Twenty small gears a year are needed to take the drive from a coreless motor to a robot's wheel, and to turn a travel sensor at the same time.

- Motor shaft: 1.0 mm across, 3.5 mm long from the motor's front face, which is the datum. A bush stands 0.5 mm out of that face.
- Wheel gear: 40 teeth, module 0.5, 20°, unshifted, axis 12.125 mm away. The ratio must be 5:1.
- Sensor gear: 22 teeth, same form, axis 7.625 mm away on another side.
- Both gears are acetal and lie between 0.7 and 3.2 mm from the datum.
- The wheel's flange turns 3.5 mm from the datum.
- Peak torque 3 mN m; 15,600 rpm at top speed. The teeth run dry and open.

The 5:1 ratio fixes eight teeth. Standard centres for 8 and 40 teeth would be 12.0 mm; the extra 0.125 mm is a profile shift of 0.25 modules. The same shift fits the sensor gear, and it lessens the undercut that eight teeth suffer.

Brass C360 turns and hobs cleanly, and it runs dry against acetal. Blank and bore are cut in one chucking, so the teeth, hobbed afterwards, run true to the shaft.

The bore is 0.99 mm for a press on the 1.0 mm shaft. With a root diameter of 3.0 mm, 1.0 mm of metal surrounds it. At peak torque the teeth carry 3 mN m / 2 mm = 1.5 N.

The width is 2.6 mm, which covers both mating gears fully. That leaves 0.1 mm to the motor's bush and 0.3 mm to the wheel's flange. The teeth are thinned by 0.06 mm for backlash.

The part in FreeCAD (millimetres):

```python
"""Pinion. z = 0 is its end toward the motor, 0.6 mm out from the motor's front face; z points away from the motor."""

import math
import FreeCAD as App
import Part
from FreeCAD import Vector

MODULE, PRESSURE_ANGLE, BACKLASH = 0.5, 20, 0.06
PINION_TEETH = 8
PINION_SHIFT = 0.25
PINION_W = 2.6
PINION_BORE = 0.99


def polar(radius, angle):
    return Vector(radius * math.cos(math.radians(angle)), radius * math.sin(math.radians(angle)), 0)


def tip_diameter(teeth, shift=0):
    return MODULE * (teeth + 2 + 2 * shift)


def gear_outline(teeth, shift=0):
    """Involute teeth, the first on +x."""
    alpha = math.radians(PRESSURE_ANGLE)
    pitch = MODULE * teeth / 2
    base, tip, root = pitch * math.cos(alpha), tip_diameter(teeth, shift) / 2, pitch - MODULE * (1.25 - shift)
    half = (MODULE * (math.pi / 2 + 2 * shift * math.tan(alpha)) - BACKLASH) / (2 * pitch) + math.tan(alpha) - alpha
    start = max(base, root)
    radii = [start + (tip - start) * k for k in (0, 0.15, 0.4, 0.7, 1)]
    flank = [(r, math.degrees(half - math.tan(math.acos(base / r)) + math.acos(base / r))) for r in radii]
    edges = []
    for k in range(teeth):
        at, step, foot = 360 * k / teeth, 360 / teeth, flank[0][1]
        rising, falling = Part.BSplineCurve(), Part.BSplineCurve()
        rising.interpolate([polar(r, at - a) for r, a in flank])
        falling.interpolate([polar(r, at + a) for r, a in reversed(flank)])
        if root < start:
            edges.append(Part.LineSegment(polar(root, at - foot), polar(start, at - foot)).toShape())
        edges.append(rising.toShape())
        edges.append(Part.Arc(polar(tip, at - flank[-1][1]), polar(tip, at), polar(tip, at + flank[-1][1])).toShape())
        edges.append(falling.toShape())
        if root < start:
            edges.append(Part.LineSegment(polar(start, at + foot), polar(root, at + foot)).toShape())
        edges.append(Part.Arc(polar(root, at + foot), polar(root, at + step / 2), polar(root, at + step - foot)).toShape())
    return Part.Face(Part.Wire(edges))


pinion = gear_outline(PINION_TEETH, PINION_SHIFT).extrude(Vector(0, 0, PINION_W))
pinion = pinion.cut(Part.makeCylinder(PINION_BORE / 2, PINION_W + 2, Vector(0, 0, -1)))

result = pinion
Part.show(result)
```
